A pleated dust cover closes the opening above a lift's moving plate. Its lower end needs something to stand on that travels with the plate. Datum: the plate's upper edge, on its front face.

- Lift plate: steel, 780 mm wide; it may be tapped.
- Cover: 806 mm wide, 26 mm deep front to back, 0.75 kg. Its pleats lie from 39 to 65 mm in front of the plate. Its end strip is held by tape and needs a flat, level face.
- Folded up, the cover is 53 mm high. With the lift at its top, only 43 mm remain between the plate's edge and the roof.
- Another bracket sits on the plate from 17 mm below the edge downwards.
- Slow vertical motion, 100 mm/s, in fine dust.
- One per vehicle, 150 vehicles a year.

The cover needs 53 mm and finds 43 mm above the plate, so it must start at least 10 mm below the plate's edge, and in front of it. The bracket underneath allows no more than 17 mm. That leaves a narrow band for the ledge.

A 2 mm DC01 angle fits it. Its level leg lies 14 to 16 mm below the edge, so the folded cover has 57 mm. The leg reaches 65 mm forward, to the front of the pleats, and gives the tape a flat face.

The upright leg lies on the plate and ends level with its edge. Three 5.5 mm holes, 210 mm apart and 7 mm below the edge, keep the M5 heads just clear of the 2 mm inside bend. The bar is 770 mm long, 5 mm inside the plate at each end; the cover overhangs it by 18 mm. Laser cutting and one fold make it.

CAD program (build123d, mm):

```python
"""Upper bellows bar. Origin: the lift plate's upper edge, on its face. The cover stands on the leg, in front of the plate."""

from types import SimpleNamespace as Size
from build123d import *

CUT = Mode.SUBTRACT


def signed(*values):
    return [s * v for v in values for s in (-1, 1)]


def grid(firsts, seconds):
    return [(a, b) for a in firsts for b in seconds]


CLEAR = {3: 3.4, 4: 4.5, 5: 5.5, 6: 6.6, 8: 9, 10: 11, 12: 13.5}
SHEET, SHEET_R = 2, 2
PLATE = Size(y=137, t=32, x=390, z=915, h=714, hole=(-58, 652), d=60, r=6, sink=13, clamps=[(-129, 776), (205, 1125)])  # t
BELLOWS = Size(x=403, folds=(20, 18), deep=26, cloth=0.25, end=1, upper=72, lower=110)
BAR = Size(x=385, past=4, lap=16, screws=(-210, 0, 210), inset=7)
WAYS = {"+x": (1, 0, 0), "-x": (-1, 0, 0), "+y": (0, 1, 0), "-y": (0, -1, 0), "+z": (0, 0, 1), "-z": (0, 0, -1)}


def across(axis, at):
    return {"x": Plane.YZ.offset(at), "y": Plane.XZ.offset(-at), "z": Plane.XY.offset(at)}[axis]


def outline(corners, r=0):
    """A polygon in the open sketch. A corner's third number is its radius; r rounds the others."""
    Polygon(*[c[:2] for c in corners], align=None)
    for a, b, *own in corners:
        if radius := own[0] if own else r:
            fillet(vertices().sort_by_distance((a, b, 0))[0], radius)


def prism(axis, a, b, corners, r=0, mode=Mode.ADD):
    with BuildSketch(across(axis, a)) as section:
        outline(corners, r)
    extrude(section.sketch, amount=b - a, dir=WAYS["+" + axis], mode=mode)


def bosses(axis, a, b, spots, d, mode=Mode.ADD):
    with BuildSketch(across(axis, a)) as section:
        with Locations(*spots):
            Circle(d / 2)
    extrude(section.sketch, amount=b - a, dir=WAYS["+" + axis], mode=mode)


def holes(axis, a, b, spots, d):
    bosses(axis, a, b, spots, d, CUT)


def folded(axis, a, b, path, t, r):
    """Sheet folded along the path, with its thickness on the left and r inside each bend."""
    ways = [(Vector(q) - Vector(p)).normalized() for p, q in zip(path, path[1:])]
    near, far = [], []
    for point, before, after in zip(path, [ways[0], *ways], [*ways, ways[-1]]):
        turn = before.cross(after).Z
        radii = (0, 0) if abs(turn) < 1e-6 else (r + t, r) if turn > 0 else (r, r + t)
        other = Vector(point) + Vector(0, 0, 1).cross(before + after) * t / (1 + before.dot(after))
        near.append((*point, radii[0]))
        far.append((other.X, other.Y, radii[1]))
    prism(axis, a, b, near + far[::-1])


with BuildPart() as bar:
    folded("x", *signed(BAR.x), [(BELLOWS.upper - PLATE.y, -BAR.lap), (0, -BAR.lap), (0, 0)], SHEET, SHEET_R)
    holes("y", -SHEET, 0, grid(BAR.screws, [-BAR.inset]), CLEAR[5])

result = bar.part
```
